- Closes the top of a prosthetic forearm between wrist housing and rear cover, over a circuit board and moving lines.
- Datum: wrist axis at the wrist housing's seam; x to the elbow, y to the thumb side, z up.
- Skin: y −34 to 39, top z 30 at x 0; y −39 to 52, z 38 at x 47; y −43 to 63, z 45 at x 94.
- Wrist housing: a lip reaches 5 mm in from x 0, 2.2 mm inside the skin.
- Rear cover, ABS: a lip reaches 5 mm in from x 94, 2.2 mm inside the skin. Both covers lift off as one.
- Front shell below: edge at z 0, with a lip to z 3, also 2.2 mm inside the skin.
- Carries only a hand's grip; used indoors; 30 a year.

All three neighbours bring their own lips, so this piece can stay a bare skin. It is 2 mm thick, which leaves at least 0.2 mm to each lip, and has no screws: it is glued over the rear cover's lip and comes off with it. ABS glues well to the ABS beside it.

It stops 0.2 mm short of the wrist seam, so that it drops in from above, and 0.1 mm above the front shell. Each end has a chamfer on the outside: 0.5 mm at the rear cover, and 0.3 mm at the wrist, where the gap takes the rest. With the neighbour's chamfer it makes a V that hides a small step between the prints.

A filament printer builds it standing on its wide end. The side leans in by 24 mm over 94 mm, about 14°, so nothing needs support.

The part in FreeCAD (millimetres):

```python
"""Front cover.

x = 0 lies 82 mm nearer the hand than the brief's datum: the wrist housing's seam is at x = 82 here, and the rear cover's at 176. y and z are the brief's.
"""

import math
import FreeCAD as App
import Part
from FreeCAD import Vector

SEAT = 0.2  # between printed faces that are pushed or glued together
FAR = 90  # reach of a cutter that passes right through
COLLAR_END = 25
HOUSING_END = 82
MID_SEAM = 176
ARM_END = 293
FOREARM = (
    (COLLAR_END, -38, 33, -29, 24, 2.7, -6),
    (38, -37, 33, -29, 24, 2.7, -6),
    (55, -35, 35, -31, 26, 2.7, -5),
    (HOUSING_END, -34, 39, -33, 30, 2.6, -4),
    (129, -39, 52, -40, 38, 2.4, -3),
    (MID_SEAM, -43, 63, -46, 45, 2.4, -3),
    (205, -42, 68, -47, 47, 2.4, -3),
    (230, -40, 67, -46, 46, 2.4, -3),
    (260, -34, 61, -42, 42, 2.4, -3),
    (ARM_END, -26, 52, -35, 35, 2.4, -3),
)
WALL = 2
RUN_OUT = 40  # the skin runs on past both ends, and is trimmed
SEAM_V, COVER_GAP = 0.5, 0.1  # chamfer at each side of a seam; between shells and covers


def block(x0, x1, z0=-FAR):
    return Part.makeBox(x1 - x0, 2 * FAR, FAR - z0, Vector(x0, -FAR, z0))


def polar(r, angle):
    return r * math.cos(math.radians(angle)), r * math.sin(math.radians(angle))


def section(x, y0, y1, z0, z1, n, mid, start=180):
    """The outline across x: widest at the height mid; n is 2 for an ellipse and more for a fuller one."""
    points = []
    for k in range(24):
        up, across = polar(1, start + 15 * k)
        r = (abs(up) ** n + abs(across) ** n) ** (-1 / n)
        points.append(Vector(x, (y0 + y1) / 2 + r * across * (y1 - y0) / 2, mid + r * up * (z1 - mid if up > 0 else mid - z0)))
    curve = Part.BSplineCurve()
    curve.interpolate(Points=points, PeriodicFlag=True, Parameters=[float(k) for k in range(25)])
    return Part.Wire([curve.toShape()])


def row_at(rows, x):
    """The row at x, on smooth curves through the given rows, which run straight on past the ends."""
    rates = [[(v - u) / (b[0] - a[0]) for u, v in zip(a, b)] for a, b in zip(rows, rows[1:])]
    slopes = [rates[0], *([2 * p * q / (p + q) if p * q > 0 else 0 for p, q in zip(a, b)] for a, b in zip(rates, rates[1:])), rates[-1]]
    k = sum(r[0] <= x for r in rows) - 1
    if not 0 <= k < len(rates):
        k = max(k, 0)
        return [v + p * (x - rows[k][0]) for v, p in zip(rows[k], slopes[k])]
    h = rows[k + 1][0] - rows[k][0]
    t = (x - rows[k][0]) / h
    return [(1 + 2 * t) * (1 - t) ** 2 * a + t * (1 - t) ** 2 * h * p + t * t * (3 - 2 * t) * b + t * t * (t - 1) * h * q
            for a, b, p, q in zip(rows[k], rows[k + 1], slopes[k], slopes[k + 1])]


def inset(row, wall):
    return (row[0], row[1] + wall, row[2] - wall, row[3] + wall, row[4] - wall, *row[5:])


def lofted(rows, start, end, count, wall=0):
    sections = [section(*inset(row_at(rows, start + (end - start) * k / (count - 1)), wall)) for k in range(count)]
    return Part.makeLoft(sections, True, False, False, 8)


def forearm(wall=0):
    """The forearm's skin, or the room that lies a wall inside it."""
    return lofted(FOREARM, COLLAR_END - RUN_OUT - wall, ARM_END + RUN_OUT + wall, 26, wall)


def funnel(*steps):
    return Part.makeLoft([section(*inset(row_at(FOREARM, x), wall), start=225) for x, wall in sorted(steps)], True, True)


def seam(x):
    """The V that two chamfered shells leave between them."""
    return block(x - 2 * SEAM_V, x + 2 * SEAM_V).cut(
        funnel((x - 3 * SEAM_V, -2 * SEAM_V), (x, SEAM_V), (x + 3 * SEAM_V, -2 * SEAM_V)))


def shell(start, end, z0):
    """A length of the forearm's wall."""
    room = forearm(WALL).common(block(start - 1, end + 1, z0 - 1))
    return forearm().common(block(start, end, z0)).cut(room)


cover = shell(HOUSING_END + SEAT, MID_SEAM, COVER_GAP)
cover = cover.cut(seam(HOUSING_END)).cut(seam(MID_SEAM))

result = cover
Part.show(result)
```
